One strap closes the shin cuff of our knee brace round the back of the calf, and it needs a cushion so that the webbing doesn't cut in. The drive doesn't load it: its force goes into the front of the shin, and this strap is only pulled hand tight.

Angles run round the leg from its outer side, with the front at 90° and the back at 270°. The webbing is 25 mm wide and follows 49 mm radii joined by 22 mm flats. From 271° to 318° it is doubled and stands 1.5 mm further in. The cuff's own cushion covers 341° round through the front to 140°, and the two must not ride up on each other as the strap is drawn in. It's worn over trousers, in sweat. Quantity is 300 a year, for left and right legs.

Comfort sets the width here, not strength. The pad is 44 mm high, so it stands 9.5 mm past the webbing on each side and the strap's edges never reach the leg. It is cut flat from 5 mm foam that comes faced with cloth, and sewn to the strap.

It covers the calf from 190° to 310°, about 118 mm of strip. That leaves gaps of 50° and 31° to the cuff's cushion, roughly 60 mm, with the flat between, and 25 mm. The wider one, on the buckle's side, closes as the strap is tightened. Where the webbing is doubled, the foam simply lies 1.5 mm further in, so it needs no relief cut.

The corners are rounded to 10 mm so that they don't curl or catch on trousers. With no holes and a symmetrical outline, the same piece serves both legs.

The part in CadQuery (millimetres):

```python
"""Calf pad."""

import math
import cadquery as cq

SHIN = ((-2, 87), (22, 22), 49)
CALF_PAD_H = 44
PAD_T = 5
WEBBING_T = 1.5


def corner(cuff, angle):
    """The centre of a cuff's curve at that angle: 0 is the outer side, 90 the front, 180 the inner side."""
    (x, y), (dx, dy), _ = cuff
    sx, sy = ((-1, -1), (-1, 1), (1, 1), (1, -1))[int(angle // 90) % 4]
    return x + sx * dx / 2, y + sy * dy / 2


def on_roll(roll, angle, out=0):
    """The point of a roll (x, y, radius) at an angle from +x, so far outside its radius."""
    x, y, r = roll
    a = math.radians(angle)
    return x + (r + out) * math.cos(a), y + (r + out) * math.sin(a)


def end_waste(roll, end, way, height, radius):
    """What rounds the upper corner at an end of the strip: the cut stays square to the strip where that is bent."""
    x, y, r = roll
    rim = []
    for angle in range(0, 91, 15):
        a = math.radians(angle)
        dx, dy = (radius + 0.05) * math.cos(a), (radius + 0.05) * math.sin(a)
        turn = math.radians(end) - way * max(radius - dx, 0) / r
        across = cq.Vector(math.cos(turn), math.sin(turn), 0)
        along = cq.Vector(-way * math.sin(turn), way * math.cos(turn), 0)
        inner = cq.Vector(x, y, height / 2 - radius + dy) + across * r
        outer = inner + (along * math.cos(a) + cq.Vector(0, 0, math.sin(a))) * (radius / 2)
        reach = across * (PAD_T + 1)
        rim.append(cq.Wire.makePolygon([inner - reach, outer - reach, outer + reach, inner + reach], close=True))
    return cq.Workplane(obj=cq.Solid.makeLoft(rim))


height = CALF_PAD_H
radius = 10

# The middle of the pad runs round two rolls (x, y, radius); it passes over the webbing at the second
middle = SHIN[2] - PAD_T / 2
roll_a = (*corner(SHIN, 190), middle)
roll_b = (*corner(SHIN, 310), middle - WEBBING_T)
first, last = 270 - 190, 270 - 310
tangent = math.degrees(math.asin((roll_b[2] - roll_a[2]) / SHIN[1][1]))
mid_a, mid_b = (first + tangent) / 2, (tangent + last) / 2
t = PAD_T / 2

strip = (
    cq.Workplane("XY")
    .moveTo(*on_roll(roll_a, first, t))
    .threePointArc(on_roll(roll_a, mid_a, t), on_roll(roll_a, tangent, t))
    .lineTo(*on_roll(roll_b, tangent, t))
    .threePointArc(on_roll(roll_b, mid_b, t), on_roll(roll_b, last, t))
    .lineTo(*on_roll(roll_b, last, -t))
    .threePointArc(on_roll(roll_b, mid_b, -t), on_roll(roll_b, tangent, -t))
    .lineTo(*on_roll(roll_a, tangent, -t))
    .threePointArc(on_roll(roll_a, mid_a, -t), on_roll(roll_a, first, -t))
    .close()
    .extrude(height / 2, both=True)
)

for roll, end, way in ((roll_a, first, 1), (roll_b, last, -1)):
    waste = end_waste(roll, end, way, height, radius)
    strip = strip.cut(waste).cut(waste.mirror("XY"))

result = strip
```
